Please design the part that joins a treatment couch to its floor turntable. Datum: the turntable's axis at floor level, z up, couch toward -y.

Below it lies a slewing ring. Its turning outer ring has its top face at z = -77, a bore of 730.2 mm, teeth out to 876 mm, and 36 tapped M16 holes on an 800 mm circle, the first at 5°. The part must centre itself in that bore. The inner ring stands still, and its screw heads rise to z = -74, out to 342 mm from the axis.

On top, at z = -40, sits the couch's riser, with six M16 screws coming down at x = ±65 and y = -590, -655 and -720. The disc's spokes are welded to the same face. A dish hangs down to z = -45 within 230 mm of the axis, and cables rise through the middle.

Worst load: 530 kg of couch at y = -1,050 and a 200 kg patient at y = -2,350. We need ten a year.

The load hangs far outside the ring, so this is a cantilever first and a bearing flange second. I cut it from 40 mm S235 plate: a disc of 1,040 mm with a tapering arm out to y = -745, under the riser.

At the ring seat's outer edge, y = -444, the moment is 5,200 N x 0.606 m + 1,962 N x 1.906 m = 6.9 kN m. The section there is 541 x 37 mm, which gives about 56 MPa.

The spokes' welds would distort a finished seat. So the seat is milled after welding and stress relief: 3 mm deep, round a spigot of 730.12 mm that enters the ring's bore. Every second ring hole is used. Eighteen screws see about 4 x 10.1 kN m / (18 x 0.8 m) = 2.8 kN each, little for M16.

The 700 mm bore clears dish and cables, and passes the inner ring's screw heads with 8 mm to spare all round. The riser's screws get M16 threads in the plate itself.

The model, in build123d:

```python
"""Table hub."""

import math
from functools import cache
from typing import NamedTuple
from build123d import *

NECK_R = (350, 430)
BED_Z = -150
TABLE_HUB_T = 40
SPOKE = (25, 40)
RISER_HALF = 170
RISER_Y = (-745, -565)
BASE_Z = 40
PITCH = {3: 0.5, 4: 0.7, 5: 0.8, 6: 1, 8: 1.25, 10: 1.5, 12: 1.75, 16: 2, 20: 2.5}
TAP_DRILL = {3: 2.5, 4: 3.3, 5: 4.2, 6: 5, 8: 6.8, 10: 8.5, 12: 10.2, 16: 14, 20: 17.5}
CLEARANCE = {3: 3.4, 4: 4.5, 5: 5.5, 6: 6.6, 8: 9, 10: 11, 12: 13.5, 16: 17.5, 20: 22}
CAP_HEAD = {3: (5.5, 2.5), 4: (7, 3), 5: (8.5, 4), 6: (10, 5), 8: (13, 6), 10: (16, 8), 12: (18, 10), 16: (24, 14), 20: (30, 17)}
CAP = "ISO4762"
SUNK = "ISO10642"
DRILL_POINT = 118


class Ring(NamedTuple):
    """A slewing ring with outside teeth; its plates' faces are z = 0 and z = height, and each ring reaches into a pilot there."""
    module: float
    teeth: int
    height: float
    bore_r: float
    inner_bolts_r: float
    race_r: float
    outer_bolts_r: float
    bolts: int
    thread: int


PILOT = 3
PILOT_PLAY = 0.04
RACE_GAP = 0.1
MAIN_RING = Ring(6, 144, 70, 305, 330, 365, 400, 36, 16)


def rounded(corners, inset=0.0):
    """A face through anticlockwise corners (u, v) or (u, v, radius), with every side moved in by inset."""
    points, ends, edges = [Vector(*c[:2]) for c in corners], [], []
    for k, corner in enumerate(corners):
        before, after = (points[k] - points[k - 1]).normalized(), (points[(k + 1) % len(points)] - points[k]).normalized()
        turn = math.atan2(before.cross(after).Z, before.dot(after))
        inward = Vector(0, 0, 1).cross(before + after).normalized()
        tip = points[k] + inward * inset / math.cos(turn / 2)
        radius = corner[2] - math.copysign(inset, turn) if len(corner) > 2 else 0
        lead = radius * abs(math.tan(turn / 2))
        ends.append((tip - before * lead, tip + inward * math.copysign(radius / math.cos(turn / 2) - radius, turn), tip + after * lead))
    for k, (start, middle, end) in enumerate(ends):
        edges.append(Edge.make_line(ends[k - 1][2], start))
        if (end - start).length > 1e-6:
            edges.append(Edge.make_three_point_arc(start, middle, end))
    return Face(Wire(edges))


def both_sides(half):
    """The right half of an outline, listed upward, closed by its mirror image."""
    return [*half, *[(-c[0], *c[1:]) for c in reversed(half)]]


def level(z):
    return Plane.XY.offset(z)


def plate(plane, corners, thickness, mode=Mode.ADD):
    """An outline on a plane, extruded along its normal."""
    extrude(plane * rounded(corners), thickness, dir=plane.z_dir, mode=mode)


def oblong(us, vs, *radius):
    return [(us[0], vs[0], *radius), (us[1], vs[0], *radius), (us[1], vs[1], *radius), (us[0], vs[1], *radius)]


def about(half, middle=0):
    return middle - half, middle + half


def rod(d, span, plane=Plane.XY, at=(0, 0), mode=Mode.ADD):
    """A cylinder along a plane's normal."""
    add(plane * Pos(*at, span[0]) * Solid.make_cylinder(d / 2, span[1] - span[0]), mode=mode)


def bore(d, span, plane=Plane.XY, at=(0, 0)):
    rod(d, span, plane, at, Mode.SUBTRACT)


def polar(r, angle):
    return r * math.cos(math.radians(angle)), r * math.sin(math.radians(angle))


def circle_of(r, count, start=0):
    return [polar(r, start + 360 * k / count) for k in range(count)]


def grid(us, vs):
    return [(u, v) for u in us for v in vs]


class Bolts(NamedTuple):
    """A set of screws. Each seat lies on the tapped piece's face, with z toward the head; grip is what they clamp."""
    kind: str
    thread: int
    length: int
    grip: float
    seats: list

    def at(self, *places):
        return self._replace(seats=[place * seat for place in places for seat in self.seats])


def seats(plane, points, flip=False):
    return [plane.location * Pos(*point) * Rot(180 * flip, 0, 0) for point in points]


def holes(places, profile):
    """A revolved hole at each place."""
    with Locations(*places):
        add(Solid.revolve(Plane.XZ * rounded(profile), 360, Axis.Z), mode=Mode.SUBTRACT)


def clear_for(bolts, counterbore=0):
    """Clearance holes through the grip, countersunk or counterbored for the heads."""
    r, top = CLEARANCE[bolts.thread] / 2, bolts.grip
    mouth = [(r, top), (0, top)]
    if bolts.kind == SUNK:
        head = 1.12 * bolts.thread
        mouth = [(r, top - head + r), (head, top), (0, top)]
    elif counterbore:
        head = CAP_HEAD[bolts.thread][0] / 2 + 0.5
        mouth = [(r, top), (head, top), (head, top + counterbore), (0, top + counterbore)]
    holes(bolts.seats, [(0, 0), (r, 0), *mouth])


def thread_depth(bolts):
    return bolts.length - bolts.grip + 2 * PITCH[bolts.thread]


def tap_for(bolts, through=0):
    """Tapped holes: through a wall of that thickness, or blind with three pitches of drilled hole below."""
    r, core, depth = bolts.thread / 2, TAP_DRILL[bolts.thread] / 2, thread_depth(bolts)
    floor = depth + 3 * PITCH[bolts.thread]
    blind = [(0, -floor - core / math.tan(math.radians(DRILL_POINT / 2))), (core, -floor), (core, -depth), (r, -depth)]
    holes(bolts.seats, [*([(0, -through), (r, -through)] if through else blind), (r, 0), (0, 0)])


TABLE_SEAT = Pos(0, 0, BED_Z)


def outer_bolts(ring, grip=0, every=1):
    return Bolts(CAP, ring.thread, grip + {16: 30, 8: 20}[ring.thread], grip - PILOT, seats(level(ring.height + PILOT), circle_of(ring.outer_bolts_r, ring.bolts, 180 / ring.bolts)[::every]))


RISER_BOLTS = Bolts(CAP, 16, 110, BASE_Z + SPOKE[1], seats(level(-SPOKE[1]), grid(about(65), (-720, -655, -590))))


def spigot_radii(ring):
    return ring.race_r + RACE_GAP - PILOT_PLAY, ring.module * (ring.teeth / 2 + 2)


def ring_spigot(seat, ring):
    """The faced seat of the outer ring, round a spigot that enters its bore."""
    revolve(seat * (Plane.XZ * rounded(oblong(spigot_radii(ring), (ring.height, ring.height + PILOT)))), Axis(seat), mode=Mode.SUBTRACT)


@cache
def make_table_hub():
    with BuildPart() as piece:
        zs = (-SPOKE[1] - TABLE_HUB_T, -SPOKE[1])
        rod(1040, zs)
        plate(level(zs[0]), both_sides([(RISER_HALF + 10, RISER_Y[0], 20), (RISER_HALF + 110, -400)]), TABLE_HUB_T)
        bore(2 * NECK_R[0], zs)
        ring_spigot(TABLE_SEAT, MAIN_RING)
        clear_for(outer_bolts(MAIN_RING, TABLE_HUB_T, 2).at(TABLE_SEAT))
        tap_for(RISER_BOLTS, TABLE_HUB_T)
    return piece.part


result = make_table_hub()
```
